Design the piece that joins a vertical rail's runner to the bar carrying an eight-channel pipettor head. It travels 181 mm up and down with them, inside a microplate reader. We build 150 a year.

Take the middle of the runner's front face as datum.

- **Runner:** four M3 threads, 3.5 mm deep, at 10 mm to each side and 10 mm above and below.
- **Bar:** 10 mm thick and 24 mm wide, running front to back. Its right side is a flat face 20 mm left of the datum. Two 4.5 mm holes for M4 screws cross it, 6 and 24 mm in front of the runner's face and 3 mm above the datum. The screws reach 11 mm beyond the bar.

Pressing on eight tips pushes the head up with 80 N. The lift nut resists 103 mm further back, so 80 x 103 gives 8.2 N m, which this piece must pass to the runner. The head's position depends on it staying rigid.

Rigidity matters most, so this is a solid block, 35 mm wide, 30 mm high and 30 mm deep. It is milled from aluminium 6061 and anodised. Two faces at right angles do the work: the rear one on the runner, the left one against the bar.

The depth follows from the bar's screws, 18 mm apart, each with its axis 6 mm from the nearer end face. Between them they take the moment: 8.2 N m / 18 mm is about 460 N each.

Screws through all 30 mm would be long, so the four runner holes are counterbored to 6 mm and leave 13 mm under the heads. An M3 x 16 then enters the runner by 3 mm and can't bottom in its 3.5 mm thread. The moment pulls on them with about 8.2 N m / 20 mm / 2 = 205 N each.

The M4 threads are 14 mm deep for the screws' 11 mm. They pass between the upper and lower runner screws, 2 mm below the upper counterbores.

CAD program (CadQuery, mm):

```python
"""Stage block. Origin: the middle of the rail block's face."""

import cadquery as cq

WALL_Y = 180
BLOCK_H = 13
BLOCK_HOLES = [(a, b) for a in (-10, 10) for b in (-10, 10)]
AXIS_X = 290  # the optical axis and the row of tips
POST_X = 14
BAR_X = AXIS_X + POST_X
BAR_W = 24
LIFT_RAIL_X = 336
RUNNER_DROP = 3
BAR_SCREWS = (143, 161)

left = BAR_X + BAR_W / 2 - LIFT_RAIL_X

bar_holes = (
    cq.Workplane("YZ", origin=(left, 0, 0))
    .pushPoints([(y - WALL_Y + BLOCK_H, RUNNER_DROP) for y in BAR_SCREWS])
    .circle(4 / 2)
    .extrude(14)
)

stage = (
    cq.Workplane("XZ")
    .center((left + 15) / 2, 0)
    .rect(15 - left, 30)
    .extrude(30)
    .edges("|Y")
    .fillet(2)
    .faces("<Y")
    .workplane(origin=(0, 0, 0))
    .pushPoints(BLOCK_HOLES)
    .cboreHole(3.4, 6, 30 - 13)
    .cut(bar_holes)
)

result = stage
```
